If a robot's shoulder overruns, this part takes the blow between the swinging arm and a lug on the fixed column. Measure x from the shoulder axis along the arm, and heights down from the arm's milled underside.
- Arm: two M8 threads at (96, ±26).
- Soft buffer: a pad 12 mm thick and 8 high on each side, from 57 to 74 mm radius, its outer face on a ray at ±15.5°. A strap 8 wide and 2 thick joins the pads at x 67, against the arm, and must be held captive.
- Column: flat top 9.5 mm down, out to 75 mm radius.
- Blow: 127 J at full speed and load, either way. The lug bears 45 kN; this part must give way well before that, and be easy to change.
- 800 a year.

This part is meant to bend, so it should be ductile and its strength predictable. I cut it from 8 mm S235 by laser and plate it with zinc. Eight millimetres leaves 1.5 over the column.

In plan it is a blunt wedge between the pads, growing from a bar 22 × 74 mm that carries the two 9 mm screw holes. The bar starts at x 85, outside the column's top, so the screw heads can hang below it.

A pad pushes at about 65 mm radius. Near the root the wedge is 22 mm wide, and at 235 MPa it turns plastic at 235 × 8 × 22²/4 = 230 N m, or about 14 kN on a lever of 16.4 mm, measured along the pad's face. That is under a third of what the lug bears. But 235 MPa is only the least at which S235 yields. At 510 MPa, the most its tensile strength may reach, the same sum gives 30 kN, about two thirds of what the lug bears, so the stop still gives way first.

A groove 8 wide and 2 deep, milled across the face on the arm, shuts the buffer's strap in. Two screws then free both pieces.

CAD program (FreeCAD, mm):

```python
"""Shoulder stop."""

import math

import FreeCAD as App
import Part
from FreeCAD import Vector


def polar(radius, angle, centre=(0, 0)):
    return centre[0] + radius * math.cos(math.radians(angle)), centre[1] + radius * math.sin(math.radians(angle))


def both_sides(*points):
    return [(x, side * y) for x, y in points for side in (-1, 1)]


SHOULDER_STOP = 156
CLEAR = {3: 3.4, 4: 4.5, 5: 5.5, 6: 6.6, 8: 9, 10: 11}
RIB_Y = 26
RIB_FROM = 96
# radii, half angle
LUG_INNER = 57
LUG_OUTER = 74
LUG_ANGLE = 8.5
LUG_CORNER = 1
# half angle, height; the thickness of the buffer's two pads, and where a strap joins them
BUFFER_ANGLE = 180 - SHOULDER_STOP - LUG_ANGLE
BUFFER_HIGH = 8
BUFFER_THICK = 12
BUFFER_STRAP = 67
STRAP_WIDTH = 8
STRAP = 2
STOP_CORNER = 5
STOP_BAR = 22
SHOULDER_STOP_HOLES = both_sides((RIB_FROM, RIB_Y))


def wedge(angle, back, reach):
    """Half the width of a wedge along x; each flank runs so far behind a ray from the joint's axis."""
    angle = math.radians(angle)
    return (reach * math.sin(angle) - back) / math.cos(angle)


def stop_blank():
    """A stop along x: a wedge between the buffer's pads, with a cross bar at its end as the screws stand beside it."""
    tip = polar(BUFFER_THICK, BUFFER_ANGLE - 90, polar(LUG_INNER, BUFFER_ANGLE))[0]
    bar_from = RIB_FROM - STOP_BAR / 2
    bar_to = RIB_FROM + STOP_BAR / 2
    bar_y = RIB_Y + STOP_BAR / 2
    half = [
        (tip, wedge(BUFFER_ANGLE, BUFFER_THICK, tip)),
        (bar_from, wedge(BUFFER_ANGLE, BUFFER_THICK, bar_from)),
        (bar_from, bar_y),
        (bar_to, bar_y),
    ]
    corners = half + [(x, -y) for x, y in reversed(half)]
    points = [Vector(x, y, 0) for x, y in corners]
    outline = Part.Face(Part.makePolygon(points + points[:1]))
    blank = outline.extrude(Vector(0, 0, BUFFER_HIGH))

    # the upright edges are the only ones centred at half height
    upright = [e for e in blank.Edges if abs(e.CenterOfMass.z - BUFFER_HIGH / 2) < 0.01]
    blank = blank.makeFillet(STOP_CORNER, [e for e in upright if e.CenterOfMass.x > LUG_OUTER])
    upright = [e for e in blank.Edges if abs(e.CenterOfMass.z - BUFFER_HIGH / 2) < 0.01]
    return blank.makeFillet(LUG_CORNER, [e for e in upright if e.CenterOfMass.x < tip + 0.1])


def stop_plate(blank):
    """The buffer's strap lies shut in between its groove and the arm."""
    groove = Part.makeBox(
        STRAP_WIDTH, LUG_OUTER, STRAP, Vector(BUFFER_STRAP - STRAP_WIDTH / 2, -LUG_OUTER / 2, 0)
    )
    return blank.cut(groove)


stop = stop_plate(stop_blank())
for x, y in SHOULDER_STOP_HOLES:
    stop = stop.cut(Part.makeCylinder(CLEAR[8] / 2, BUFFER_HIGH + 2, Vector(x, y, -1)))

result = stop
Part.show(result)
```
